Four flat sensor cables enter a gripper's column through its palm. One part must keep dew out of the hole there and stop the cables from being tugged.

- It lies in a round pocket 21.9 mm across. When the hard cover is screwed down, 1.4 mm is left between cover and pocket floor.
- Measured from the pocket's centre: the column's hole is 6.8 mm across, and its edge is rounded to a 2 mm radius, so that it opens to 10.8 mm at the pocket floor. The cables come in from four sides at 90 degrees, each 0.15 mm thick, in grooves 5.4 mm wide and 0.2 mm deep.
- Two 2.9 mm screws pass through, 8 mm from the centre, at 45 and 225 degrees between the grooves.
- The cover comes off for cable repairs, and the part is used again.
- One per hand, 10 hands a year.

The seal has to follow four shallow grooves with cables in them, so it must be soft and must not soak up water. Closed-cell foam does both, and a flat disc can be cut from sheet without a tool.

Thickness is the main choice. A 2 mm sheet in 1.4 mm of room is squeezed by 30 %. Over a cable the room is 1.4 + 0.2 - 0.15 = 1.45 mm, still 27 %, so the foam presses on the cables as well as on the floor between them. A 1.5 mm sheet would keep only 0.05 mm of squeeze there.

The disc is 21.6 mm across, 0.15 mm a side smaller than the pocket, so it drops in without folding. It has no centre hole, because it closes the column's bore. Two 3 mm holes fit closely round the screws.

CAD program (build123d, mm):

```python
"""Palm gasket. Closed-cell foam; the cap squeezes it onto the four flat cables, which seals the bore and grips them."""

import math
from build123d import *

CAP_SCREW_AT = 8
GASKET_D = 21.6
GASKET_T = 2
GASKET_HOLE = 3


def polar(radius, angle):
    return radius * math.cos(math.radians(angle)), radius * math.sin(math.radians(angle))


CAP_SCREWS = [polar(CAP_SCREW_AT, angle) for angle in (45, 225)]
d = GASKET_D
hole = GASKET_HOLE
thick = GASKET_T

with BuildPart() as disc:
    with BuildSketch():
        Circle(d / 2)
        with Locations(*CAP_SCREWS):
            Circle(hole / 2, mode=Mode.SUBTRACT)
    extrude(amount=thick)

result = disc.part
```
